Make the piece that joins a removable handle to a robot arm's tool flange. Rental staff fit and remove it with a hex key, always the same way round.

Datum: the floor of the flange's socket, z = 0, z toward the handle. The socket is 46 across and 6 deep. On its floor stand six M3 cap heads, 5.5 across and 3 high, on a 27 circle. The floor has a 3 mm dowel hole at radius 19.5, 22.5°. Screws of M3 come in radially through the socket's wall at z = 3, at 0, 90, 180 and 270°, and reach to radius 17.5.

The handle's drive module sits with its flat back at z = 6, with four M3 threads on a 38 circle at 45°. A user can lean on the handle's end with 100 N, 159 mm from the floor: about 16 N m. Yearly need: 300.

It is a ring, so I turn it from 6061 bar, mill the counterbores and tap the radial threads in a jig. At 45.96 across it slides into the 46 mm socket, and at 6 thick it ends flush with the rim, so the module's back seats squarely.

The bore is 33 for the first 3.3 mm. The flange's screw heads reach out to radius 16.25 and up to 3 mm, so they stay clear. Above them a 2.7 mm web, bored 27, carries the module. Its four screws go in from the socket side with their heads sunk, so the module and adapter stay together when the handle comes off.

The four radial threads lie between those counterbores and run right through to the bore. With 16 N m about one pair, the other two screws see 16 / 0.046 = 350 N each, about 70 MPa in an M3's core. A pressed dowel sets the one way round.

The model, in FreeCAD:

```python
"""Tool adapter."""

import math
import FreeCAD as App
import Part
from FreeCAD import Vector

M3_CLEAR, M3_BORE = 3.4, 6  # ISO 4762 heads
LEAD = 0.5  # lead-in on bores and spigots
PLAY = 0.04
CLOCK_PIN = 3
TIGHT = 0.02  # the seats of dowels and ball bearings, under their size
REAR_PCD = 38
ADAPTER_D, ADAPTER_BORES, ADAPTER_THICK, ADAPTER_WEB = 46, (33, 27), 6, 2.7  # the wider bore clears the heads of the flange's screws
TOOL_KEY = (19.5, 22.5)


def polar(r, angle, z=0):
    return Vector(r * math.cos(math.radians(angle)), r * math.sin(math.radians(angle)), z)


def circle_of(d, count, first=0):
    return [polar(d / 2, first + k * 360 / count) for k in range(count)]


REAR_HOLES = circle_of(REAR_PCD, 4, 45)


def turned(section):
    """Revolves a half section of (radius, z) about Z."""
    points = [Vector(r, 0, z) for r, z in section]
    face = Part.Face(Part.makePolygon(points + points[:1]))
    return face.revolve(Vector(0, 0, 0), Vector(0, 0, 1), 360)


def counterbore(seat, points, d, bore, grip, above):
    """Holes for screws whose heads bear on the plane seat, from below."""
    holes = []
    for p in points:
        holes.append(Part.makeCylinder(d / 2, grip, p + Vector(0, 0, seat)))
        holes.append(Part.makeCylinder(bore / 2, above, p + Vector(0, 0, seat - above)))
    return holes


ADAPTER_R = (ADAPTER_D - PLAY) / 2
ADAPTER_SECTION = [
    (ADAPTER_BORES[0] / 2, 0), (ADAPTER_R - LEAD, 0), (ADAPTER_R, LEAD), (ADAPTER_R, ADAPTER_THICK - 0.3), (ADAPTER_R - 0.3, ADAPTER_THICK),
    (ADAPTER_BORES[1] / 2, ADAPTER_THICK), (ADAPTER_BORES[1] / 2, ADAPTER_THICK - ADAPTER_WEB), (ADAPTER_BORES[0] / 2, ADAPTER_THICK - ADAPTER_WEB),
]
LOCK_ANGLES, LOCK_Z, LOCK_THREAD = (0, 90, 180, 270), ADAPTER_THICK / 2, (ADAPTER_D - ADAPTER_BORES[1]) / 2 + 0.5  # the four screws that hold a tool


def make_tool_adapter():
    adapter = turned(ADAPTER_SECTION)
    holes = counterbore(ADAPTER_THICK - ADAPTER_WEB, REAR_HOLES, M3_CLEAR, M3_BORE, ADAPTER_WEB, ADAPTER_THICK)
    holes.append(Part.makeCylinder((CLOCK_PIN - TIGHT) / 2, ADAPTER_THICK, polar(*TOOL_KEY)))
    for angle in LOCK_ANGLES:
        holes.append(Part.makeCylinder(3 / 2, LOCK_THREAD, polar(ADAPTER_D / 2, angle, LOCK_Z), polar(-1, angle)))
    for hole in holes:
        adapter = adapter.cut(hole)
    return adapter.removeSplitter()


result = make_tool_adapter()
Part.show(result)
```
